A mower's track frame hangs on a level 4 mm bridge plate that sticks out 48 mm from an upright chassis plate, and a brace is needed in the corner above the bridge's front end. Taking that corner as datum, a bar welded into the chassis plate stands 5 mm proud of it from the bridge up to 44 mm, the bridge's seam to the track frame runs at 48 mm out, and the moving track passes about 90 mm above the bridge. With the whole machine on one track, 1,570 N acts 90 mm out from the plate and this brace takes half of the moment, about 71 N·m; mud packs in here, and the yearly need is 800.

The moment tries to fold the bridge up against the chassis plate, so the brace has to join the two at some height above the corner. A flat triangle of 4 mm S235, as thick as the bridge, does this with one laser cut and no bend.

It is 58 mm high. That takes it past the top of the bar, with almost 14 mm of edge left to weld to the chassis plate, and keeps it over 30 mm below the track.

A notch 5 mm wide and 44.3 mm high lets it step over the bar. The brace is welded to the bar's face too, so the notch does not leave that length unsupported.

Along the bridge it reaches 44 mm, which leaves 4 mm free for the seam at the track frame. Its two tips are cut off 6 mm wide, because a sharp point would burn away in welding.

The part in build123d (millimetres):

```python
"""Front gusset."""

from build123d import *

PLATE = 4
BODY_Y = 298  # outer faces of side plates and upper frame
GUSSET_H = 58
BEARER_T = 8
BEARER_Y = 299
TRACK_Y = 388
FRAME_W = 84
PUSH_ARM_W = 44
BEARER_SLOT = PUSH_ARM_W + 0.3
notch = BEARER_Y + BEARER_T / 2 - BODY_Y

reach = TRACK_Y - FRAME_W / 2 - BODY_Y - 4
with BuildPart() as part:
    with BuildSketch():
        Polygon((0, 0), (reach, 0), (reach, 6), (6, GUSSET_H), (0, GUSSET_H), align=None)
        if notch:
            Rectangle(notch, BEARER_SLOT, align=(Align.MIN, Align.MIN), mode=Mode.SUBTRACT)
    extrude(amount=PLATE / 2, both=True)

result = part.part
```
